When a lathe faces the end of a bar, its carriage must stay put on the bed. We need the clamp piece that grips the bed's front way from below.

Horizontal distances are from the axis of the clamping screw.
- The M6 screw comes down through the saddle and reaches 7 mm below the saddle's underside. Tightened by hand key, it pulls about 4,200 N.
- Towards the bed, the saddle's underside ends at 5.5 mm and the way's underside begins at 6.5 mm. The saddle's underside lies 0.05 mm lower than the way's.
- A rack on the bed's side begins at 18 mm; its top is 6 mm below the way's underside.
- On top, the way has a vee with 45° flanks, from 6.5 to 25.5 mm. The saddle rides on it.
- Away from the bed, the apron's flat rear face stands at 16 mm.
- The piece must not turn with the screw.
- It has to hold the carriage against 450 N along the bed, on oily ways.
- 1,500 a year.

A flat block would only clamp itself to the saddle, which lies 0.05 mm lower than the way. So the block's top is milled back 0.8 mm between a heel and a toe. The heel bears on the saddle, and the block rocks on it until the toe grips the way.

The toe ends 10 mm from the screw, so it grips the outer 3.5 mm of the way. Tilted, the block bears on the heel's inner edge, at 12 mm, and on the toe's end, so the toe gets 4,200 × 12 / 22 = 2,290 N. The saddle is pulled down on the vee as hard, and the 45° flanks raise the force there to 2,290 × 1.41 = 3,230 N. With friction of 0.1 at the toe and at the vee, that holds about 550 N.

A longer toe gets less of the screw's pull. Reaching 16 mm, 2 mm short of the rack, it would get 4,200 × 12 / 28 = 1,800 N, and the lock would hold 0.1 × 1,800 × 2.41 = 435 N, which misses the 450 N asked by 15 N. The grip is still to be tested.

The block is C45 flat bar, 25 mm wide and 10 mm thick, blackened. Beside the tapped hole it bends at 2,290 × 10 / 268 mm³, about 85 N/mm².

Its back edge lies 0.4 mm from the apron, which stops it turning with the screw.

CAD program (build123d, mm):

```python
"""Carriage lock. It rocks on its heel under the saddle until its toe grips the way.

The clamping screw's axis is at x = 88, y = -74. The bed lies towards +y, and the way's underside is at z = -10.
"""

from build123d import *

RIGHT = (1, 0, 0)
REAR = (0, 1, 0)
UP = (0, 0, 1)


def at(x=0, y=0, z=0, way=UP, turn=0):
    """A place whose own z points the given way."""
    return Location(Plane((x, y, z), x_dir=REAR if way[0] else RIGHT, z_dir=way)) * Rot(Z=turn)


PLAY = 0.05
BED_HALF = 67.5
WAY_LIP = 10
LOCK_TOE = -64  # 10 from the screw; a longer toe gets less of its pull
SADDLE_FOOT = -WAY_LIP - PLAY
APRON_REAR = -90
LOCK_SCREW, LOCK_RELIEF = at(88, -74, 13), (APRON_REAR + 4, -BED_HALF - 0.2, SADDLE_FOOT - 0.8, SADDLE_FOOT)
CUT = Mode.SUBTRACT
BELOW = (Align.CENTER, Align.CENTER, Align.MAX)


def block(x0, x1, y0, y1, z0, z1, mode=Mode.ADD):
    with Locations((x0, y0, z0)):
        Box(x1 - x0, y1 - y0, z1 - z0, align=Align.MIN, mode=mode)


def holes(places, d, depth):
    with Locations(*places):
        Cylinder(d / 2, depth, align=BELOW, mode=CUT)


x = LOCK_SCREW.position.X
with BuildPart() as p:
    block(x - 12.5, x + 12.5, APRON_REAR + 0.4, LOCK_TOE, SADDLE_FOOT - 10, SADDLE_FOOT)
    block(x - 12.5, x + 12.5, *LOCK_RELIEF, CUT)
    holes([LOCK_SCREW], 6, 34)

result = p.part
```
